A survey aeroplane steers and trims with two slanted tail panels. This is the left one, glued to a stub on the fuselage. Measure aft from the root's leading edge, outward from the root face, and up from the middle plane.

- The stub follows the front 150 mm of a symmetrical section, 183 mm long and 17.5 mm thick.
- Two 4 × 2.5 mm carbon spars, 56 and 122 mm aft, reach 98 mm into the panel.
- A socket in the stub, 78 to 106 mm aft and 7 mm deep, can locate the panel. It spans 4 mm above to 6.6 mm below the middle plane at its mouth, and 3.8 mm above to 0.6 mm below at its floor.
- The servo's lead enters the stub 68 mm aft. Its plug, 8 × 2.6 mm, stands on edge there, centred 1 mm below the middle plane, and reaches 7 mm into the panel.
- Servo 22.8 × 12.2 mm on its side, output axis 82 mm aft, 3 mm below the middle plane, ears 32 mm out.
- Flap 106 × 27 mm at the trailing edge, starting about level with the root face, behind the stub, hinged by 12.5 mm wide tape in the upper skin, and moving 25° each way.
- Air load 10 N either way; area at least 0.018 m².
- Grass landings; 3,000 a year.

I mould the panel in EPO bead foam, parted in its middle plane, because the section is symmetrical. The chord tapers from 183 to 120 mm over 110 mm, and a raked tip brings the length to 157 mm and the area to 0.021 m².

The load acts about 66 mm out, so the root sees 0.66 N m. Shared by two spars of 5.3 mm³ section modulus, that is 62 MPa, low for carbon. The spars lie in grooves open to the underside, with 2° of draft.

A tongue on the root enters the stub's socket and sets the panel's place while the glue cures.

The servo stands about 2 mm proud of the underside. Sunk flush, it would leave only about 2 mm of foam above it; this way about 4 mm remains. The trailing edge is 2.8 mm thick, so that the beads fill it.

The part in build123d (millimetres):

```python
"""Left tail panel. x runs forward, y outward and z up from the middle plane; the root's leading edge lies at x = -316, y = 50."""

import math
from collections import namedtuple
from functools import cache
from build123d import *

DRAFT = 2
EDGE = 2.8  # trailing edge, thick enough for the beads to fill
FRONT_STATIONS = (0.0125, 0.05, 0.1, 0.2)
BACK = [(0.3, 1), (0.4, 0.97), (0.5, 0.885), (0.6, 0.75), (0.75, 0.48)]
TAIL_SIDE = (0.316, 0.592, 0.78, 0.956)
TAIL_ROOT = 50
TAIL = [(TAIL_ROOT, -316, -499, 0, 17.5), (160, -366, -486, 0, 11.5), (172, -372.5, -484.5, 0, 10.6), (182, -381, -483.3, 0, 9.5), (189, -392, -482.5, 0, 8.2),
        (194, -407, -482, 0, 6.8), (199, -429, -481.4, 0, 5.6), (204, -454, -480.8, 0, 4.5), (207, -470, -480.5, 0, 3.8)]
RUDDER_Y, RUDDER_CHORD, RUDDER_INNER, RUDDER_OUTER, RUDDER_THROW = 110, 27, 59, 47, 25
HINGE_GAP = 1.6
END_GAP = 1
TAPE_W = 12.5
TAPE_SEAT = 0.25
TAPE_SHORT = 4
HORN_DROP = 17
ARM_R = 11
LINK_L = 68
ROD_STEP = 4.8
SERVO_L = 22.8
SERVO_W = 12.2
SERVO_DOWN = 15.9
SERVO_AX = 6.1
SERVO_EARS = 32.3
SERVO_EAR_T = 2.5
SERVO_TOP = 10.8
ARM_Z = 14.25
SERVO_LEAD_Z = -12
TAIL_SERVO_Z = -3.1  # it stands a little proud of the tail's underside
PLUG_W = 8
LEAD_W = 4
TAIL_SPARS_X, TAIL_SPAR, TAIL_SPAR_Y = (-372, -438), (4, 2.5, 130), 18
TAIL_LEAD_X = -384
TAIL_LEAD_Z = -1
TONGUE_X, TONGUE = (-422, -394), [(-7, -0.6), (0, -6.5), (2, -6.5), (2, 4), (-7, 3.7)]  # y and z from the root face and the middle plane; the sloping lower face comes nearly level once the panel is fitted, slanting up at 38 degrees
CUT = Mode.SUBTRACT


def tan(degrees):
    return math.tan(math.radians(degrees))


def across(x, y, z):
    """A place whose z axis points to the left."""
    return Pos(x, y, z) * Rot(-90, 0, 0)


def block(x, y, z):
    return Solid.make_box(x[1] - x[0], y[1] - y[0], z[1] - z[0], Plane((x[0], y[0], z[0])))


def skin_line(front, thick, edge):
    return [*((f, h * thick) for f, h in zip(FRONT_STATIONS, front)), *((f, edge + (thick - edge) * h) for f, h in BACK), (1, edge)]


def foil(y, lead, trail, z, over, nose, under):
    """An aerofoil at station y: one curve round the nose, and a straight run to the trailing edge on each side."""
    spot = lambda f, h: Vector(lead + (trail - lead) * f, y, z + h)
    curve = [*((-math.sqrt(f), spot(f, h)) for f, h in over[-2::-1]), (0, spot(0, nose)), *((math.sqrt(f), spot(f, h)) for f, h in under[:-1])]
    ways = [(spot(*side[-1]) - spot(*side[-2])) * (2 * run / (side[-1][0] - side[-2][0])) for side, run in ((over, curve[0][0]), (under, curve[-1][0]))]
    corners = [spot(*p) for p in (under[-2], under[-1], over[-1], over[-2])]
    return Wire([Edge.make_spline([p for _, p in curve], ways, parameters=[run for run, _ in curve], scale=False), *map(Edge.make_line, corners, corners[1:])])


def tail_foil(y, lead, trail, rise, thick, end=1, deep=1):
    *over, (_, edge) = skin_line(TAIL_SIDE, thick / 2, EDGE / 2)
    over.append((end, edge + (over[-1][1] - edge) * (1 - end) / (1 - over[-1][0])))
    return foil(y, lead, trail, rise, over, 0, [(f, -h * deep) for f, h in over])


def straight_row(rows, y):
    """The row at y, in the straight part of a panel."""
    t = (y - rows[0][0]) / (rows[1][0] - rows[0][0])
    return [a + (b - a) * t for a, b in zip(*rows[:2])]


def panel_rows(rows, parts):
    """All sections of a panel: its straight part is cut into parts, about as long as the steps round the tip."""
    return [*(straight_row(rows, rows[0][0] + (rows[1][0] - rows[0][0]) * k / parts) for k in range(parts)), *rows[1:]]


@cache
def tail_skin():
    return Solid.make_loft([tail_foil(*row) for row in panel_rows(TAIL, 8)])


Control = namedtuple("Control", "hinge servo link length wedge inner outer throw")


def control(rows, station, chord, inner, outer, servo_z, throw, sides):
    """Hinge, servo and pushrod of one surface, in its panel. The hinge lies in the upper skin, parallel to the trailing edge; sides is 2 if both skins slope."""
    _, lead, trail, _, thick = straight_row(rows, station)
    sweep = math.degrees(math.atan2(rows[1][2] - rows[0][2], rows[1][0] - rows[0][0]))
    tilt = math.atan2(BACK[-1][1] * (thick - EDGE) / sides, (1 - BACK[-1][0]) * (lead - trail))
    level = Pos(trail, station, 0) * Rot(0, 0, -sweep) * Pos(chord, 0, 0)
    top = EDGE / sides + chord * math.tan(tilt)
    eye = Vector(HORN_DROP * math.sin(tilt), 0, top - HORN_DROP * math.cos(tilt))
    climb = math.asin((servo_z - ARM_R - eye.Z) / LINK_L)
    return Control(hinge=level * Pos(0, 0, top) * Rot(0, -math.degrees(tilt), 0),
                   servo=level * across(eye.X + LINK_L * math.cos(climb), -ARM_Z - ROD_STEP / 2, servo_z),
                   link=level * Pos(eye) * Rot(0, -math.degrees(climb), 0),
                   length=chord / math.cos(tilt), wedge=sides * math.degrees(tilt), inner=inner, outer=outer, throw=throw)


RUDDER = control(TAIL, RUDDER_Y, RUDDER_CHORD, RUDDER_INNER, RUDDER_OUTER, TAIL_SERVO_Z, RUDDER_THROW, 2)


def tape_length(surface):
    return surface.inner + surface.outer - 2 * TAPE_SHORT


def tape_place(surface):
    return Pos(0, (surface.outer - surface.inner) / 2, -TAPE_SEAT)


def tape_seat(surface):
    half = tape_length(surface) / 2 + 0.5
    return tape_place(surface) * block((-TAPE_W / 2 - 0.3, TAPE_W / 2 + 0.3), (-half, half), (0, 3))


def surface_notch(surface, past=0):
    return surface.hinge * block((-surface.length - 8, HINGE_GAP / 2), (-surface.inner - END_GAP - past, surface.outer + END_GAP), (-20, 2))


def servo_pocket(surface, lead_x):
    """Room for a servo on its side, for its arm, and for its lead as far as the channel at lead_x."""
    rear, reach = SERVO_AX - SERVO_L, lead_x - surface.servo.position.X
    ear = (SERVO_EARS - SERVO_L) / 2
    with BuildPart() as pocket:
        with BuildSketch(Plane.XZ.offset(SERVO_W / 2)):
            for x0, x1, z0, z1 in ((rear, SERVO_AX, -SERVO_DOWN, SERVO_TOP), (rear - ear, SERVO_AX + ear, 0, SERVO_EAR_T), (-10, 9, SERVO_TOP, ARM_Z + 3), (0, reach + LEAD_W / 2, SERVO_LEAD_Z - 7, SERVO_LEAD_Z + 2.5)):
                with Locations(((x0 + x1) / 2, (z0 + z1) / 2)):
                    Rectangle(x1 - x0 + 0.3, z1 - z0 + 0.3)
        extrude(amount=-SERVO_W - 4, taper=-DRAFT)
    return surface.servo * pocket.part


def groove(x, z, width, y0, y1, floor):
    """A round-topped channel along the span, open downward, for a tube whose axis lies at x and z."""
    r, flare = width / 2, (z - floor) * tan(DRAFT)
    with BuildPart() as channel:
        with BuildSketch(Plane.XZ.offset(-y1)):
            with BuildLine():
                ThreePointArc((x - r, z), (x, z + r), (x + r, z))
                Polyline((x + r, z), (x + r + flare, floor), (x - r - flare, floor), (x - r, z))
            make_face()
        extrude(amount=y1 - y0)
    return channel.part


@cache
def tail_blank():
    with BuildPart() as panel:
        add(tail_skin())
        with BuildSketch(Plane.YZ.offset(TONGUE_X[0])), Locations((TAIL_ROOT, 0)):
            Polygon(*TONGUE, align=None)
        extrude(amount=TONGUE_X[1] - TONGUE_X[0])
    return panel.part


@cache
def tail_pockets():
    """All that is moulded into a tail panel from below."""
    lead_end = (RUDDER.servo * Pos(0, 0, SERVO_LEAD_Z - 5)).position.Y
    with BuildPart() as pockets:
        add(servo_pocket(RUDDER, TAIL_LEAD_X))
        add(groove(TAIL_LEAD_X, TAIL_LEAD_Z + PLUG_W / 2 - 0.5, LEAD_W - 1, TAIL_ROOT - 3, lead_end, -12))
    spars = [groove(x, 0, TAIL_SPAR[0] + 0.1, TAIL_ROOT - 3, TAIL_SPAR_Y + TAIL_SPAR[2], -12) for x in TAIL_SPARS_X]
    return [pockets.part, *spars, surface_notch(RUDDER, 12)]


@cache
def make_left_tail_panel():
    with BuildPart() as panel:
        add(tail_blank())
        add([*tail_pockets(), RUDDER.hinge * tape_seat(RUDDER)], mode=CUT)
    return panel.part


result = make_left_tail_panel()
```
